A pipette's twelve pistons hang on one cross bar, and this stem guides the bar. A pushrod presses on its upper end; a spring returns it.

Heights at home, from the lower face of the fixed bronze bush that it slides in:
- bush: 0 to 2 mm, bore 3.02 mm;
- cross bar: 6.5 to 12.85 mm, bore 2.97 mm, moves with the stem;
- acetal guide ring: 45.65 to 58.15 mm, bore 2.97 mm, moves with the stem and slides in a tube;
- pushrod's end: 59.9 mm;
- end of the frame below: −17.5 mm.

Just above bar and ring, a space 6.5 mm across is free round the stem.

The stem travels 13.8 mm up and 2.8 mm down, and must never leave the bush or the frame. The pushrod gives up to 32 N. Of this, the spring takes 23 N at the ring, and the bar passes 9 N to the seals. The head is greased and sees sample vapour. Build rate: 5,000 a year.

Straightness and surface matter most, since every tilt of the stem appears at the bar's ends. I use drawn 303 stainless rod, faced and grooved on the lathe, then ground centreless to 3 mm. That runs in the 3.02 mm bush with 0.02 mm of clearance. The same diameter presses into bar and ring, so the stem needs no steps and can be ground right through.

It is 74 mm long. At the top of the travel its lower end is still 0.3 mm below the bush, so the bush guides over its full length. At the bottom it stays 0.6 mm inside the frame.

Two grooves take 0.6 mm clips. One, above the bar, pushes it down; on the way up the press carries the 9 N of drag. The other, above the ring, takes the spring's 23 N. The grooves leave a 2.3 mm core; even the full 32 N gives only 32 / 4.15 = 8 MPa there. Both ends have 0.25 mm chamfers, to enter the bores.

The part in CadQuery (millimetres):

```python
"""Stem. Ground rod through the piston bar. It runs in the tail bush below and by the guide ring above, 55 apart.

X points up from the stem's lower end, which at home is 14.1 below the bush's lower face.
BAR_X, STEM_X and GUIDE_X are heights above the ends of the pipette's tip cones, 34.5 below that face."""

import cadquery as cq

BAR_X = 41
BAR_W = 6.35
STEM_D = 3
STEM_X = 20.4
STEM_L = 74
GUIDE_T = 2
GUIDE_NOSE = 1
STEM_CLIP_D = 2.3
CLIP_T = 0.6
CLIP_GROOVE = 0.7

GUIDE_X = 89.65  # where the spring bears on the guide ring
STEM_CLIPS = [BAR_X + BAR_W, GUIDE_X + GUIDE_T + GUIDE_NOSE]

result = cq.Workplane("YZ").circle(STEM_D / 2).extrude(STEM_L).edges("%CIRCLE").chamfer(0.25)
for x in STEM_CLIPS:
    groove = (
        cq.Workplane("YZ", origin=(x + CLIP_T - STEM_X, 0, 0))
        .circle(STEM_D)
        .circle(STEM_CLIP_D / 2)
        .extrude(-CLIP_GROOVE)
    )
    result = result.cut(groove)
```
